Chains link the rollers along one edge of a conveyor, within reach of hands. They need a cover from above and outside. Distances are from the conveyor's centreline, heights from the floor.

- The chains and their sprockets lie between 1325 and 1373 mm, and reach up to about 875 mm.
- A steel rail beside them has a flat flange, with its top at 882 mm and its outer edge at 1420 mm. It has four M5 threads at 1408 mm, 640 mm apart.
- A lift beam moves up and down outside. Its nearest screw heads pass at 1456 mm.
- The rail is welded, so its threads may be a little off lengthwise.
- The conveyor is 2240 mm long, and separate plates will close the cover's ends.
- Removed for chain service; 40 a year.

The cover has to bridge the chains from the rail without touching them, and stay inside the lift beam's path. A single folded sheet does both: 2 mm DC01, laser-cut, 2276 mm long, so that it overlaps the conveyor at both ends.

Its top lies on the rail's flange and runs in to 1315 mm, 10 mm past the sprockets and about 7 mm above them. Outside, a skirt hangs down to 780 mm. Its face is at 1450 mm, which leaves 6 mm to the passing screw heads. That is tight, so the skirt must be straight.

A 12 mm bevel joins top and skirt through two bends of 6 mm inside radius, and leaves no sharp corner there for hands or pads.

The four screw holes are slots with 2 mm of travel lengthwise, which takes up the welded rail's error. The finish is red powder coat.

The part in OpenSCAD (millimetres):

```openscad
// Left cover: x runs outward from the conveyor's centreline, y up from the floor, z along the conveyor from its middle.

$fn = 96;
eps = 0.01;

CLEAR = 5.5;  // M5 clearance
SIDE_RAIL_TOP = 882;
COVER_SCREW_X = 1408;
COVER_SCREWS = row(4, 640);
COVER_T = 2;
COVER_L = 2276;
COVER_LOW = 780;
SKIN_BEND = 6;  // inside radius
COVER_SLOT = 2;  // slots under the screws' heads let each cover find its rail's threads

inner = 1315;  // inner edge
outer = 1450;  // outer face
bevel = 12;
top = SIDE_RAIL_TOP + COVER_T;

function row(count, pitch, middle = 0) =
    [for (k = [0 : count - 1]) middle + (k - (count - 1) / 2) * pitch];

// The cover's outer outline, run on past the sheet's two ends
module cover_outline() {
    past = 20;
    polygon([
        [inner - past, COVER_LOW - past],
        [outer, COVER_LOW - past],
        [outer, top - bevel],
        [outer - bevel, top],
        [inner - past, top]
    ]);
}

// Sheet COVER_T thick, bent to the inside radius SKIN_BEND
module bent_section() {
    intersection() {
        difference() {
            offset(r = SKIN_BEND + COVER_T) offset(delta = -SKIN_BEND - COVER_T) cover_outline();
            offset(r = SKIN_BEND) offset(delta = -SKIN_BEND - COVER_T) cover_outline();
        }
        translate([inner, COVER_LOW])
            square([outer - inner, top - COVER_LOW]);
    }
}

module screw_slot() {
    hull()
        for (v = [-1, 1] * COVER_SLOT / 2)
            translate([0, v]) circle(d = CLEAR);
}

difference() {
    linear_extrude(COVER_L, center = true) bent_section();

    for (z = COVER_SCREWS)
        translate([COVER_SCREW_X, top + eps, z])
            rotate([90, 0, 0])
                linear_extrude(COVER_T + 2 * eps) screw_slot();
}
```
